- Shaft of an open drone motor that turns its propeller directly at up to 7,900 rpm.
- Datum: the motor's mounting face; heights in mm above it.
- Bearings: two of 8 x 19 x 6, at 2 to 8 and 24 to 30, with a 16 mm spacer between their inner rings. The inner rings' lands are 11.5 mm across. Rings and spacer must be clamped together.
- Bell: aluminium hub with a 9 mm bore, from 31.5 to 40.5, to be held without play.
- Propeller: a hub 10 mm thick with an 8.1 mm bore sits on the bell, under a 1.6 mm washer and an M8 locknut 9.2 mm high.
- Load: 96 N of thrust, upward from the nut to the lower bearing. Drive torque goes from bell to propeller by other screws.
- No seals; damp and dust.
- 4,000 a year.

Bearing seats need a hard, true surface, and the motor is open to damp. Stainless 420 can be hardened and resists rust. The shaft is turned, hardened, then ground on its seats.

An 11 mm collar from 30 to 31.5 separates bearing and bell. It stays inside the 11.5 mm land of the inner ring. Below it, an 8 mm journal takes both bearings. The shaft ends at 2.5, half a millimetre inside the lower bearing, so a washer and screw in its M4 thread clamp the rings and not the shaft's end. That screw carries the thrust: 96 N / 8.8 mm² = 11 MPa on top of its preload.

Above the collar the seat is 9.03 mm, a 0.03 mm press in the bell. Reliefs 0.2 mm deep let the grinding wheel run out at both shoulders.

The M8 thread starts at 48.5, below the top of the propeller's hub, and the tip at 63 stands 1.7 mm out of the nut.

The part in FreeCAD (millimetres):

```python
"""Motor shaft. Journals for two 698 bearings, a collar, the cap's seat and an M8 stud; M4 in the lower end."""

import FreeCAD as App
import Part
from FreeCAD import Vector

BEARING_BORE = 8
BEARING_W = 6
BEARING_Z = (2, 24)
TUBE_TOP = BEARING_Z[1] + BEARING_W
CAP_CEILING = 31.5
SEAT_Z = 40.5
SHAFT_PRESS = 0.03
LEAD_IN = 0.3
SHAFT_FOOT = BEARING_Z[0] + 0.5
SHAFT_TIP = 63
SHAFT_TAP = 10
COLLAR_D, CAP_BORE, RELIEF = 11, 9, (1, 0.2)


def half_section(points):
    """A closed (radius, z) profile, to be revolved about Z."""
    corners = [Vector(radius, 0, z) for radius, z in points]
    return Part.Face(Part.makePolygon(corners + corners[:1]))


r, seat, collar, c = BEARING_BORE / 2, (CAP_BORE + SHAFT_PRESS) / 2, COLLAR_D / 2, LEAD_IN
wide, deep = RELIEF
shaft = half_section([
    (0, SHAFT_FOOT), (r - c, SHAFT_FOOT), (r, SHAFT_FOOT + c), (r, TUBE_TOP - wide), (r - deep, TUBE_TOP - wide), (r - deep, TUBE_TOP),
    (collar, TUBE_TOP), (collar, CAP_CEILING), (seat - deep, CAP_CEILING), (seat - deep, CAP_CEILING + wide), (seat, CAP_CEILING + wide),
    (seat, SEAT_Z - 1), (r, SEAT_Z - 0.5), (r, SHAFT_TIP - 0.8), (r - 0.8, SHAFT_TIP), (0, SHAFT_TIP),
]).revolve(Vector(0, 0, 0), Vector(0, 0, 1), 360)
foot = Vector(0, 0, SHAFT_FOOT)
shaft = shaft.cut(Part.makeCylinder(4 / 2, SHAFT_TAP, foot))
shaft = shaft.cut(Part.makeCylinder(3.3 / 2, SHAFT_TAP + 3, foot))

result = shaft
Part.show(result)
```
